- One of two equal side plates of a cargo release hook, 24.4 mm apart. 48 a year.
- Datum: the 16 mm pin that the hook hangs on; x sideways, y up.
- The load beam pivots on a fixed 12 mm pin at (−32, −92).
- Its free end rests on a turning shaft at (62, −92), in a 14 mm bush.
- The sling ring, of 20 mm bar, hangs at x = 0 across both plates. It must drop clear when the beam falls.
- 8 mm stop pins: (±23.7, −6) for the hook's swing, (39.6, −66.7) and (−53.5, −108.2) for the beam.
- The shaft has 0.8 mm of end play over the whole stack, so this part's thickness matters.
- A servo, a hand lever's stops, a spring anchor and the hanging pin's lug, at (0, −24), are screwed to the outer faces with M4. A clip holds the pin's other end.
- Load: 4.45 kN on the ring, shared by both plates. Outdoors.

The beam puts two thirds of the load on its pivot: 4,450 × 62 / 94 = 2.9 kN, or 1.47 kN a plate. The outline is flat, so I cut it by laser from 10 mm 7075. Both sides are then faced to 8 mm within 0.05 mm, because variation here would use up the shaft's end play.

A throat 26 mm wide, open at the bottom, lets the 20 mm ring fall out. It ends 42 mm below the hanging pin. The bridge above it has 34 mm of metal under the pin hole. Counting only that, 1,470 N × 32 mm gives 30 MPa.

Seats for pins and bush are reamed in a jig, since a laser edge is not accurate enough for a press fit. Each has a 0.6 mm lead-in on both faces. Both plates stand the same way round, so with a lead-in on one face only, the bush, which goes in from outside, would meet a sharp edge in one of them, and the pressed pins, which enter from inside, would meet one in the other. The stop-pin and pivot seats are 0.03 mm under size. Two M6 clearance holes take the bolts that draw the plates against spacers. Both plates get all the tapped M4 holes, so either can stand on either side.

CAD program (build123d, mm):

```python
"""Hook plate. x runs sideways and y up from the hanging pin's middle, z from one face to the other; the sling's ring lies in the throat. It is faced to its thickness within 0.05, on which the end play of the sear (the turning shaft) and the hanging pin's clip depend."""

import math
from build123d import *

SIDES = (1, -1)
DOWN = (Align.CENTER, Align.CENTER, Align.MAX)


def sin(degrees):
    return math.sin(math.radians(degrees))


def cos(degrees):
    return math.cos(math.radians(degrees))


CLEAR = {3: 3.4, 4: 4.5, 5: 5.5, 6: 6.6, 8: 9, 10: 11}
DOWEL_PRESS = 0.03  # a dowel's hole is reamed so much under size
PIN_D = 12
CARDAN_W = 24
SWING_PIN_D = 16
SWING = 35
HOOK_PLATE_T = 8
THROAT = 13
THROAT_TOP = -42
HOOK_BOLTS = [(-32, -52), (28, -52)]
KEEPER_AT = (0, -24)
HOOK_PIVOT = (-32, -92)
SEAR_AT = (62, -92)
SEAR_TURN = 65
HOOK_DROP = 95
OVERTRAVEL = 1
BUSH_D = 14
HOOK_BOSS_R = 16
HOOK_BACK = 20
STOP_D = 8
SWING_STOP_Z = 6
LEVER_W = 12
SPRING_ANCHOR = (30, -30)


def turned_about(centre, angle, point):
    return tuple(Vector(*centre) + Vector(*point).rotate(Axis.Z, angle))[:2]


SWING_STOP_Y = ((CARDAN_W + STOP_D) / 2 + SWING_STOP_Z * sin(SWING)) / cos(SWING)
SHUT_STOP = turned_about(HOOK_PIVOT, OVERTRAVEL, (72, HOOK_BACK + STOP_D / 2))
OPEN_STOP = turned_about(HOOK_PIVOT, -HOOK_DROP, (18, -HOOK_BOSS_R - STOP_D / 2))
LEVER_STOPS = [turned_about(SEAR_AT, angle, (reach, side * (LEVER_W + 7) / 2)) for angle, reach, side in ((SEAR_TURN, 38, 1), (0, 23, -1))]  # the heads of two M4 screws
SERVO_SCREWS = [(SEAR_AT[0] + s * 16, SEAR_AT[1] + 48) for s in SIDES] + LEVER_STOPS[1:]


def outline(corners, plane=Plane.XY):
    """A face through corners (u, v) or (u, v, radius) on a plane."""
    runs = []
    for before, corner, after in zip(corners[-1:] + corners[:-1], corners, corners[1:] + corners[:1]):
        here, radius = Vector(*corner[:2]), corner[2] if len(corner) > 2 else 0
        if not radius:
            runs.append([here])
            continue
        back, on = ((Vector(*other[:2]) - here).normalized() for other in (before, after))
        half = math.acos(back.dot(on)) / 2
        reach = radius / math.tan(half)
        runs.append([here + back * reach, here + (back + on).normalized() * (radius / math.sin(half) - radius), here + on * reach])
    edges = []
    for run, following in zip(runs, runs[1:] + runs[:1]):
        if len(run) == 3:
            edges.append(Edge.make_three_point_arc(*run))
        if (following[0] - run[-1]).length > 1e-6:
            edges.append(Edge.make_line(run[-1], following[0]))
    face = Face(Wire(edges))
    return plane * (face if face.normal_at().Z > 0 else -face)


def holes(spots, diameter, depth):
    with Locations(*spots):
        Cylinder(diameter / 2, depth, align=DOWN, mode=Mode.SUBTRACT)


def lead_in(spots, diameter, size=0.5):
    with Locations(*spots):
        Cone(diameter / 2, diameter / 2 + size, size, align=DOWN, mode=Mode.SUBTRACT)


def on_top(points, z):
    return [Pos(x, y, z) for x, y in points]


def underside(points):
    return [Pos(x, y, 0) * Rot(180, 0, 0) for x, y in points]


CLEVIS_STOPS = [(s * SWING_STOP_Y, SWING_STOP_Z) for s in SIDES]
HOOK_STOPS = [(y, -z) for y, z in CLEVIS_STOPS]
HOOK_SEATS = ([SHUT_STOP, OPEN_STOP, *HOOK_STOPS], STOP_D - DOWEL_PRESS), ([HOOK_PIVOT], PIN_D - DOWEL_PRESS), ([SEAR_AT], BUSH_D), ([(0, 0)], SWING_PIN_D)
SEAT_LEAD = 0.6  # on both faces: the bush goes in from outside, the pressed pins from inside

bottom = HOOK_PIVOT[1] - 26
corners = [(0, 21, 16), (-34, -1, 8), (-34, -24, 20), (-46, -44, 20), (-46, -80, 20), (-64, -100, 10), (-64, bottom, 8), (-THROAT, bottom, 6), (-THROAT, THROAT_TOP, 12), (THROAT, THROAT_TOP, 12),
           (THROAT, bottom, 6), (94, bottom, 12), (88, -36, 10), (46, -30, 14), (34, -18, 10), (34, -1, 8)]
with BuildPart() as plate:
    extrude(outline(corners), HOOK_PLATE_T)
    holes(on_top(HOOK_BOLTS, HOOK_PLATE_T), CLEAR[6], HOOK_PLATE_T)
    for points, bore in HOOK_SEATS:
        holes(on_top(points, HOOK_PLATE_T), bore, HOOK_PLATE_T)
        lead_in(on_top(points, HOOK_PLATE_T) + underside(points), bore, SEAT_LEAD)
    holes(on_top(SERVO_SCREWS + [LEVER_STOPS[0], KEEPER_AT, SPRING_ANCHOR], HOOK_PLATE_T), 4, HOOK_PLATE_T)

result = plate.part
```
